The work surface of a robot cell, which holds arm, magazine and reader in fixed relation. x counts from the cell's middle, y from its front.

- Carried by three 40 mm rails with M8 slot nuts, at y 200, 440 and 860. Free space: x ±350, y 40 to 1,040.
- Arm pedestal at (14, 385): M8 at ±75 in x and ±80 in y; 6 mm pins at ±75 in x.
- Magazine: M6 at (±300, 85) and (±300, 310); 6 mm pins at (±300, 150).
- Reader blocks, two M5 each, 26 apart: along y at x −290 and −91, y 510 and 800; along x at (−192, 473) and (−192, 840).
- Badges, 57 x 27, drop at (±185, 368) into chutes 78 wide, held by M4 at ±24, 41 behind.
- A 60 mm cable bundle rises at (40, 795). M5 for clamps and earth: (−12, 950), (84, 970), (−30, 780).
- The arm twists with 74 N m and tips with 85 N m.
- Ten yearly; keep it light.

Everything that the arm must find again stands on this plate, so it is one piece: 12.7 mm 6061, 696 x 996 mm, which leaves 2 mm all round. It weighs 23 kg, where steel would weigh 68 kg.

The thickness gives the pedestal's M8 screws 1.6 diameters of thread without inserts. Tipping the arm bends a strip as wide as the pedestal's 180 mm sole: 85,000 / (164 x 12.7² / 6) = 19 MPa, with two M8 holes taken off the width.

The laser cuts the outline, the two 76 x 50 mm drop openings and the 70 mm cable hole. The openings leave a badge about 10 mm on every side. All other holes are drilled in a jig, and most are then tapped or reamed, because threads and pins need truer walls than a laser leaves in thick plate.

The four pin holes are reamed to 5.98 mm, so the 6 mm dowels press in. Six 9 mm holes take the M8 screws down to the rails. The plate is anodised against wear.

The part in CadQuery (millimetres):

```python
"""Deck."""

import math
import cadquery as cq

CLEAR = {3: 3.4, 4: 4.5, 5: 5.5, 6: 6.6, 8: 9}  # ISO 273 medium
PROFILE = 40
WIDTH = 780
DEPTH = 1080
SPAN_X, SPAN_Y = WIDTH - 2 * PROFILE, DEPTH - 2 * PROFILE
MID_Y = DEPTH / 2
JOIST_Y = (200, 440, 860)  # rails under the deck
EARTH_AT = {"Deck": (-30, 780)}
RISER_X = -30
LOOP_EAR = 18
DECK_LOOPS = [(RISER_X, 950), (66, 970)]
DRAWER_X = 185
DECK_T, DECK_W, DECK_L = 12.7, SPAN_X - 4, SPAN_Y - 4
DECK_SCREWS = [(x, y) for x in (-325, 325) for y in JOIST_Y]
DROP_AT, DROP_W, DROP_L = [(-DRAWER_X, 368), (DRAWER_X, 368)], 76, 50
CHUTE_T = 1.21
CHUTE_TAB = 22
CHUTE_SCREWS = 24
CABLE_HOLE, CABLE_HOLE_D = (40, 795), 70
MAGAZINE_SCREWS = [(x, y) for x in (-300, 300) for y in (85, 310)]
DOWEL_D = 6
PRESS = 0.02
MAGAZINE_DOWELS = [(-300, 150), (300, 150)]
ARM_AT = (14, 385)
SOLE_SCREWS = [(x, y) for x in (-80, 80) for y in (-75, 75)]
SOLE_DOWELS = [(0, -75), (0, 75)]  # a round and a diamond pin
READER_AT = (-192, 480)
READER_W = 182
READER_L = 350
BLOCK_W = 14
BLOCK_HOLES = 26
BLOCK_GAP = 3
BLOCK_END = 30
STOP_BLOCKS, CLAMP_BLOCKS = ([(READER_AT[0] + s * ((READER_W + BLOCK_W) / 2 + gap), READER_AT[1] + y, 90) for y in (BLOCK_END, READER_L - BLOCK_END)]
                             + [(READER_AT[0], READER_AT[1] + READER_L / 2 + s * ((READER_L + BLOCK_W) / 2 + gap), 180)] for s, gap in ((-1, 0), (1, BLOCK_GAP)))


def circle_of(d, count, start=0, centre=(0, 0)):
    return [(centre[0] + d / 2 * math.cos(a), centre[1] + d / 2 * math.sin(a)) for a in (math.radians(start + 360 * k / count) for k in range(count))]


def moved(points, by):
    return [(x + by[0], y + by[1]) for x, y in points]


CHUTE_Y = DROP_L / 2 + CHUTE_T + 1
CHUTE_FIX = [(s * CHUTE_SCREWS, CHUTE_Y + CHUTE_TAB - 8) for s in (-1, 1)]


def on_deck(points):
    """Places in the arm's own directions, as they fall on the deck: the arm faces the doors."""
    return [(ARM_AT[0] + y, ARM_AT[1] - x) for x, y in points]


BLOCK_SCREWS = [at for x, y, turn in STOP_BLOCKS + CLAMP_BLOCKS for at in circle_of(BLOCK_HOLES, 2, turn, (x, y))]
r = 4

windows = (
    cq.Workplane("XY")
    .pushPoints(DROP_AT)
    .rect(DROP_W, DROP_L)
    .extrude(DECK_T)
    .edges("|Z")
    .fillet(8)
)

# Threads are plain, at the major diameter.
result = (
    cq.Workplane("XY")
    .center(0, MID_Y)
    .rect(DECK_W, DECK_L)
    .extrude(DECK_T)
    .edges("|Z")
    .fillet(r)
    .cut(windows)
    .faces(">Z")
    .workplane(origin=(0, 0, 0))
    .pushPoints([CABLE_HOLE])
    .hole(CABLE_HOLE_D)
    .pushPoints(DECK_SCREWS)
    .hole(CLEAR[8])
    .pushPoints(on_deck(SOLE_SCREWS))
    .hole(8)
    .pushPoints(MAGAZINE_SCREWS)
    .hole(6)
    .pushPoints(MAGAZINE_DOWELS + on_deck(SOLE_DOWELS))
    .hole(DOWEL_D - PRESS)
    .pushPoints(BLOCK_SCREWS + [EARTH_AT["Deck"]] + moved(DECK_LOOPS, (LOOP_EAR, 0)))
    .hole(5)
    .pushPoints([p for at in DROP_AT for p in moved(CHUTE_FIX, at)])
    .hole(4)
)
```
